The cloth sleeves on a camp chair's back have windows where brackets pass through. Each cut edge needs protection from fraying and tearing.

- The sleeve is 0.5 mm cloth round a 20 mm tube, with an outside radius of 10.55 mm. Its rear layer then runs straight toward the mesh.
- The window is 48 mm high at the tube and tapers in a gentle curve to 3 mm, 65 mm away. At full height it also runs on a quarter of the way round the tube.
- The window must not become smaller.
- The cloth pulls across the window with about 0.9 N per mm of height.
- Sun, rain and repeated folding.
- Four per chair, 240,000 a year.

Straight tape would pucker round the window's narrow tip, so I cut the binding to shape from 0.5 mm polyester and sew it flat on the outside of the sleeve. Its inner edge follows the window exactly and takes nothing from the opening.

The band is about 9 mm wide above and below the window, all the way from the tube to the tip, and 6 mm beyond it. That leaves room for a seam and doubles the cloth where the pull has to pass round the cut.

The two arms continue a quarter of the way round the tube with the window and end there, so the piece is a horseshoe and not a closed ring. It lies flat for die-cutting in stacks, then bends round the tube with the sleeve.

The binding alone doesn't protect the whole cut. The window's 48 mm edge on the tube, between the ends of the arms, has no binding, and elsewhere the binding only lies flush with the sleeve's raw edge, so both could fray. I can't close the ring on the tube: at the lower windows the armrest lies 0.45 mm from the sleeve, and the binding is 0.5 mm thick. So I sew a close zigzag, 3 mm wide, right up to the cut all round the window and along the binding's outer edge. In 0.2 mm thread it adds 0.4 mm to the bare sleeve, counting both faces, and still fits beside the armrest.

Each arm's end also gets a 6 mm bar-tack in line with the pull, half on the arm and half on the sleeve beyond, because a tear would start at that corner. The bar-tacks are thicker than the zigzag, but lie above and below the armrest when the back is upright. It can brush them near full recline and during folding.

CAD program (CadQuery, mm):

```python
"""Opening binding."""

from math import asin, atan2, cos, degrees, hypot, radians, sin, tan
import cadquery as cq


def polar(length, angle):
    return (length * cos(radians(angle)), length * sin(radians(angle)))


UPRIGHT_TUBE = (20, 1.4)
CLOTH = 0.5
UPRIGHT_X = 264
MESH_X = 180
LAP = 12
SLACK = 0.05
TAPE = 9
OPENING = (24, 1.5, 65)
BACK_SLEEVE = (UPRIGHT_TUBE[0] / 2 + SLACK, UPRIGHT_X - MESH_X)


def sleeve_slope(r, reach):
    """The angle at which the rear layer runs from the tube down to the seam."""
    return degrees(atan2(r - CLOTH, reach - LAP) + asin(r / hypot(reach - LAP, r - CLOTH)))


def sleeve_outline(size, k, y):
    """A sleeve's section at y, k outside the cloth's inner face."""
    (r, reach), slope = size, sleeve_slope(*size)
    top = polar(r + k, 90 + slope)
    return (
        cq.Workplane("XZ", origin=(0, y, 0))
        .moveTo(*top)
        .lineTo(LAP - reach - k * tan(radians(slope / 2)), CLOTH - r + k)
        .lineTo(-reach, CLOTH - r + k)
        .lineTo(-reach, -r - k)
        .lineTo(0, -r - k)
        .threePointArc((r + k, 0), top)
        .close()
    )


def sleeve(size, span, lift=0):
    """Cloth folded round a tube along y and lapped on the mesh toward -x; the sitter is on its -z side."""
    length = span[0] - span[1]
    outer = sleeve_outline(size, lift + CLOTH, span[0]).extrude(length)
    inner = sleeve_outline(size, lift, span[0]).extrude(length)
    return outer.cut(inner)


def opening(size, half, tip, length):
    """A window in a sleeve's rear layer, which runs on a quarter of the way round the tube."""
    r = size[0]
    middle = 0.72 * half + 0.28 * tip
    lens = (
        cq.Workplane("XY", origin=(0, 0, r - CLOTH / 2))
        .moveTo(0, half)
        .threePointArc((-length / 2, middle), (-length, tip))
        .lineTo(-length, -tip)
        .threePointArc((-length / 2, -middle), (0, -half))
        .close()
        .extrude(3 * CLOTH)
    )
    quarter = cq.Workplane("XY").box(2 * r, 2 * half, 2 * r, centered=(False, True, False))
    return lens.union(quarter).rotate((0, 0, 0), (0, 1, 0), -sleeve_slope(*size))


BINDING = (OPENING[0] + TAPE, OPENING[1] + TAPE - 2, OPENING[2] + 6)

# Sewn on with a 3 mm zigzag at every cut edge and a bar-tack at each arm's end; the stitches aren't drawn

tape = (
    sleeve(BACK_SLEEVE, (-2 * BINDING[0], 2 * BINDING[0]), CLOTH)
    .intersect(opening(BACK_SLEEVE, *BINDING))
    .cut(opening(BACK_SLEEVE, *OPENING))
)

result = tape
```
